Pool walls and ladders must not stop a suction cleaner, so its head needs a guard that rolls along them. The guard turns freely on an HDPE journal of 54 mm diameter, between a 60 mm shoulder at height 0 and a 57 mm flange at 21.5 mm. The head below it is 123 mm across and must be kept at least 100 mm from a wall. The guard also carries a swinging weight at 154 mm radius and height 6.5 mm. The weight's eye has a 4.4 mm bore, 10.5 mm long, square to the radius, and a slot for a radial rod of 4.4 mm, which is its stop. The knocks are those of a 1.7 kg cleaner creeping at about 2.4 m/min, and of courier handling. It must not drag much water; 30,000 a year.

Knocks call for a material that bends and comes back, and PP does; it also runs on HDPE without being its like. At 345 mm across, the rim stands 111 mm outside the head.

A full dish would drag water, so I use an open pattern: a thin rim, three spokes that fork toward it, and three bows between them. The bars are 9 mm wide and cored out from behind to 2.4 mm walls. They cool evenly, and the mould opens straight along the axis.

The hub's bore is 54.5 mm at its top and widens slightly downward for draft. The hub is 21.25 mm long, which leaves 0.25 mm under the flange. A 4.4 mm rod runs from each bow to the rim. One of them has a 4 mm cross-pin at 154 mm radius for the weight's eye, moulded in, so no separate pin is needed.

The part in FreeCAD (millimetres):

```python
"""Deflector wheel. z = 0 is its parting plane, 6.5 mm above the shoulder that the brief measures from.
SHOULDER, NUT_FLANGE, WHEEL and HUB_RING_TOP are heights along the same axis on a scale that has the shoulder at 642."""

import FreeCAD as App
import Part
from FreeCAD import Vector
from math import atan2, cos, degrees, radians, sin, sqrt, tan

DRAFT = 1
FINE_DRAFT = 0.6
PLAY = 0.25
SHOULDER = 642
NUT_SKIRT_D = 54
NUT_FLANGE = 663.5
WHEEL, WHEEL_R, RIM_W, RIM_H, SPOKES = 648.5, 172.5, 8, 7, 3
BAR_W, BAR_H, BAR_WALL, ROD_D = 9, 6.7, 2.4, 4.4
BOW_R, BOW_SPAN, FORK_R = 79, 40, 108
HUB_R, HUB_TIP, HUB_H, HUB_RING_D, HUB_RING_TOP, HUB_SLEEVE_D = 46, 74, 7.4, 73, 655, 61.5
HANGER_R = 154
TRUNNION_LENGTH = 10

ORIGIN, X, Y, Z = Vector(0, 0, 0), Vector(1, 0, 0), Vector(0, 1, 0), Vector(0, 0, 1)


def sind(a):
    return sin(radians(a))


def cosd(a):
    return cos(radians(a))


def tand(a):
    return tan(radians(a))


def polar(r, a):
    return r * cosd(a), r * sind(a)


def closed_wire(*corners):
    """A closed wire in the XY plane, from corners (x, y) or (x, y, fillet)."""
    points = [Vector(p[0], p[1], 0) for p in corners]
    bends = []
    for i, p in enumerate(corners):
        corner = points[i]
        if len(p) > 2:
            back = (points[i - 1] - corner).normalize()
            ahead = (points[(i + 1) % len(points)] - corner).normalize()
            half = back.getAngle(ahead) / 2
            reach = p[2] / tan(half)
            middle = corner + (back + ahead).normalize() * (p[2] / sin(half) - p[2])
            bends.append((corner + back * reach, middle, corner + ahead * reach))
        else:
            bends.append((corner, None, corner))
    edges = []
    for i, (start, middle, end) in enumerate(bends):
        if middle is not None:
            edges.append(Part.Arc(start, middle, end).toShape())
        edges.append(Part.LineSegment(end, bends[(i + 1) % len(bends)][0]).toShape())
    return Part.Wire(edges)


def upright_face(*corners):
    """A face in the XZ plane, from corners (x, z) or (x, z, fillet)."""
    return Part.Face(closed_wire(*corners)).rotated(ORIGIN, X, 90)


def turned(*profile):
    """A body of revolution about z, from corners (radius, height) or (radius, height, fillet)."""
    return upright_face(*profile).revolve(ORIGIN, Z, 360)


def bar_section(width, height):
    """A rounded bar, widest on the parting plane."""
    x, z = width / 2 - height / 2 * tand(2 * DRAFT), height / 2
    return upright_face((width / 2, 0), (x, z, 2.5), (-x, z, 2.5), (-width / 2, 0), (-x, -z, 1.2), (x, -z, 1.2))


def groove_section(width, height):
    """The groove that cores a bar out from behind."""
    x, top = width / 2 - BAR_WALL, height / 2 - BAR_WALL
    return upright_face((x - 0.3, top), (0.3 - x, top), (-x, -RIM_H), (x, -RIM_H))


def arched_bar(face, r, span, first, last):
    """A bar on the arc that crosses the x axis at r and meets the rim at -span and +span.
    It runs from first to last, where -1 and 1 are the ends on the rim and 0 is the x axis."""
    x, y = polar(WHEEL_R - RIM_W / 2, span)
    radius = ((x - r) ** 2 + y**2) / (2 * (x - r))
    centre = Vector(r + radius, 0, 0)
    half = degrees(atan2(y, centre.x - x))
    start = face.translated(Vector(r, 0, 0)).rotated(centre, Z, -half * last)
    return start.revolve(centre, Z, half * (last - first))


def straight_bar(face, start, end):
    """A bar along the x axis."""
    return face.rotated(ORIGIN, Z, 90).translated(Vector(start, 0, 0)).extrude(Vector(end - start, 0, 0))


def wheel_bars(section):
    """Rim, spokes, bows and forks in one section; the first bow faces +x."""
    rim = WHEEL_R - RIM_W / 2
    step = 360 / SPOKES
    fork_span = step / 2 - BOW_SPAN - 1
    # the fork and the spoke part where they cross, and each piece is 0.3 lower than the one before
    bow = arched_bar(section(BAR_W, BAR_H), BOW_R, BOW_SPAN, -1, 1)
    pieces = [
        arched_bar(section(BAR_W, BAR_H - 0.3), FORK_R, fork_span, 0, 1),
        arched_bar(section(BAR_W, BAR_H - 0.6), FORK_R, fork_span, -1, 0),
        straight_bar(section(BAR_W, BAR_H - 0.9), HUB_R, FORK_R),
        straight_bar(section(BAR_W, BAR_H - 1.2), FORK_R, rim),
    ]
    bars = [bow.rotated(ORIGIN, Z, step * n) for n in range(SPOKES)]
    for piece in pieces:
        bars += [piece.rotated(ORIGIN, Z, step / 2 + step * n) for n in range(SPOKES)]
    ring = section(RIM_W, RIM_H).translated(Vector(rim, 0, 0)).revolve(ORIGIN, Z, 360)
    return ring.multiFuse(bars).removeSplitter()


def hub_outline(inset, z):
    step = 360 / SPOKES
    corner = HUB_R / cosd(step / 2 - degrees(atan2(sqrt(HUB_TIP**2 - HUB_R**2), HUB_R)))
    # all sides are tangent to the circle HUB_R, so an inset scales the corners
    scale = (HUB_R - inset) / HUB_R
    corners = []
    for k in range(SPOKES):
        corners.append((*polar(corner * scale, step * k), HUB_R - 10 - inset))
        corners.append(polar(HUB_TIP * scale, step * k + step / 2))
    return closed_wire(*corners).translated(Vector(0, 0, z))


def wheel_skin():
    ring, top, low = HUB_RING_TOP - WHEEL, NUT_FLANGE - PLAY - WHEEL, SHOULDER - WHEEL
    taper = HUB_H / 2 * tand(2 * DRAFT)
    hub = Part.makeLoft([hub_outline(taper, -HUB_H / 2), hub_outline(0, 0), hub_outline(taper, HUB_H / 2)], True, True)
    part = wheel_bars(bar_section).fuse(hub).removeSplitter()
    part = part.fuse(turned((0, low), (HUB_SLEEVE_D / 2 - 1.6, low), (HUB_SLEEVE_D / 2 - 1.5, 0), (HUB_RING_D / 2, 0), (HUB_RING_D / 2 - 0.2, ring, 1.2), (HUB_SLEEVE_D / 2, ring), (HUB_SLEEVE_D / 2 - 0.2, top, 1.2), (0, top))).removeSplitter()
    rod = Part.makeCylinder(ROD_D / 2, WHEEL_R - RIM_W / 2 - BOW_R, Vector(BOW_R, 0, 0), X)
    part = part.multiFuse([rod.rotated(ORIGIN, Z, 360 / SPOKES * n) for n in range(SPOKES)]).removeSplitter()
    trunnion = Part.makeCylinder(ROD_D / 2 - 0.2, TRUNNION_LENGTH, Vector(HANGER_R, -TRUNNION_LENGTH / 2, 0), Y)
    return part.fuse(trunnion).removeSplitter()


def wheel_hollows():
    """The grooves behind the bars, the pocket behind the hub, and its bore."""
    ring, top = HUB_RING_TOP - WHEEL - BAR_WALL, NUT_FLANGE - WHEEL
    sleeve, bore = HUB_SLEEVE_D / 2 - 1.6, NUT_SKIRT_D / 2 + PLAY
    inset, depth = BAR_WALL + 0.3, RIM_H + HUB_H / 2 - BAR_WALL
    pocket = Part.makeLoft([hub_outline(inset, -RIM_H), hub_outline(inset + depth * tand(DRAFT), depth - RIM_H)], True, True)
    part = wheel_bars(groove_section).fuse(pocket).removeSplitter()
    part = part.fuse(turned((0, -RIM_H), (HUB_RING_D / 2 - BAR_WALL, -RIM_H), (HUB_RING_D / 2 - BAR_WALL - 0.3, ring), (0, ring))).removeSplitter()
    part = part.cut(turned((0, -RIM_H), (sleeve - 0.3, -RIM_H), (sleeve, ring), (0, ring)))
    return part.fuse(turned((0, -RIM_H), (bore + (top + RIM_H) * tand(FINE_DRAFT), -RIM_H), (bore, top), (0, top))).removeSplitter()


result = wheel_skin().cut(wheel_hollows()).removeSplitter()
Part.show(result)
```
